100,000 of these a year hold down the drain valves in the tray of a pool cleaning robot. Radii are from the robot's axis and heights from the top of the wall round the drain slot. That wall spans radii of 68.8 to 77.2 mm over 48.6°. On it lies the valve's silicone flange, 1.5 mm thick, from 69.4 to 77.2 mm, which must be held down tight along its whole length. Two bosses, 7 mm across with 2.4 mm pilot holes, stand at a radius of 65.6 mm, 14° to each side of the middle, and end at 1.3 mm. A collar of 60.2 mm radius rises inside them, and a filter lies 27 mm up. Suction lifts the flange with about 1 N.

With only 1 N of lift, even pressure on the flange counts for more than strength. The cover is a flat piece of a ring, 2.5 mm thick, over the same 48.6° as the wall and flush with it outside at 77.2 mm.

It rests on the bosses, so the 1.5 mm flange is squeezed to 1.3 mm whatever the screws' torque. Inside it ends at 61.7 mm: that covers the bosses and stays 1.5 mm clear of the collar.

ASA stands chlorinated water and is moulded with a gate in the outer edge, away from the screw holes. Those are 3.2 mm, for 2.9 mm thread-forming screws. The piece has no ribs or steps, since the filter is far above and the plate is stiff enough as it is.

CAD program (CadQuery, mm):

```python
"""Drain cover. z = 0 is its underside, 1.3 mm above the top of the wall; +X points to the middle of the slot."""

import math
import cadquery as cq

CLEAR = 3.2
BOSS_D = 7
DRAIN_R = 71
DRAIN_W = 4
DRAIN_WALL = 2.2
DRAIN_HOOD_ARC = 48.6
DRAIN_SCREW_R = 65.6
DRAIN_SCREW_ANGLES = (-14, 14)
BAR_T = 2.5


def polar(r, angle):
    return r * math.cos(math.radians(angle)), r * math.sin(math.radians(angle))


def sector(r0, r1, arc):
    """A flat piece of a ring, evenly to both sides of +X."""
    return (
        cq.Workplane("XY")
        .moveTo(*polar(r0, -arc / 2))
        .lineTo(*polar(r1, -arc / 2))
        .threePointArc((r1, 0), polar(r1, arc / 2))
        .lineTo(*polar(r0, arc / 2))
        .threePointArc((r0, 0), polar(r0, -arc / 2))
        .close()
    )


DRAIN_SCREWS = [polar(DRAIN_SCREW_R, a) for a in DRAIN_SCREW_ANGLES]

cover = (
    sector(DRAIN_SCREW_R - BOSS_D / 2 - 0.4, DRAIN_R + DRAIN_W + DRAIN_WALL, DRAIN_HOOD_ARC)
    .pushPoints(DRAIN_SCREWS)
    .circle(CLEAR / 2)
    .extrude(BAR_T)
)

result = cover
```
